The side plate of a machine column has an access window to a ball screw, and on the side that faces the cutter the window must be closed against wood chips and fingers, yet open with a hand tool. Take the window's lower front corner as the datum, with rearward and upward positive: its corners are at (0, 0), (0, 405), (28, 405), (98, 144) and (98, 0) mm. The plate has M5 threads at (11, 422), (74, 268), (-10, 268), (-10, 116), (113, 116) and (53, -10), and is flat for 30 mm in front of the window and along its sloping edge, and for 40 mm on its other sides. There is no load but a leaning hand, and ten covers are made a year.

A flat sheet is enough, because the plate around the window is flat and the screws hold the cover all round. I laser-cut it from 1.5 mm DC01 and powder coat it. The outline follows the window, sloping edge included, and laps it by 19 to 35 mm, so that chips have no straight way in. The lap also sets the centre of every 5.5 mm hole about 10 mm or more from the cover's edge. Six screws, spread over 432 mm of height, keep the thin sheet against the plate without folded edges. The corners are rounded to 3 mm for the hands that take it off.

The part in OpenSCAD (millimetres):

```openscad
// Window cover.
//
// y runs forward and z up; the window's lower front corner lies at y = 23, z = 150, and the side plate's outer face at x = 0.

$fn = 96;

CLEAR_5 = 5.5;
COVER_T = 1.5;
WINDOW_COVER = [[-110, 130], [43, 130], [43, 583], [-17, 583], [-110, 236]];
WINDOW_SCREWS = [[12, 572], [-51, 418], [33, 418], [33, 266], [-90, 266], [-30, 140]];

eps = 0.01;

// A polygon with its corners rounded.
module outline(points, radius) {
    offset(r = radius) offset(delta = -radius) polygon(points);
}

// Holes along x, through a plate that starts at x = 0.
module bore(points, d, depth) {
    for (p = points)
        translate([-eps, p[0], p[1]])
            rotate([90, 0, 90])
                cylinder(d = d, h = depth + 2 * eps);
}

module cover() {
    difference() {
        rotate([90, 0, 90])
            linear_extrude(COVER_T)
                outline(WINDOW_COVER, 3);
        bore(WINDOW_SCREWS, CLEAR_5, COVER_T);
    }
}

cover();
```
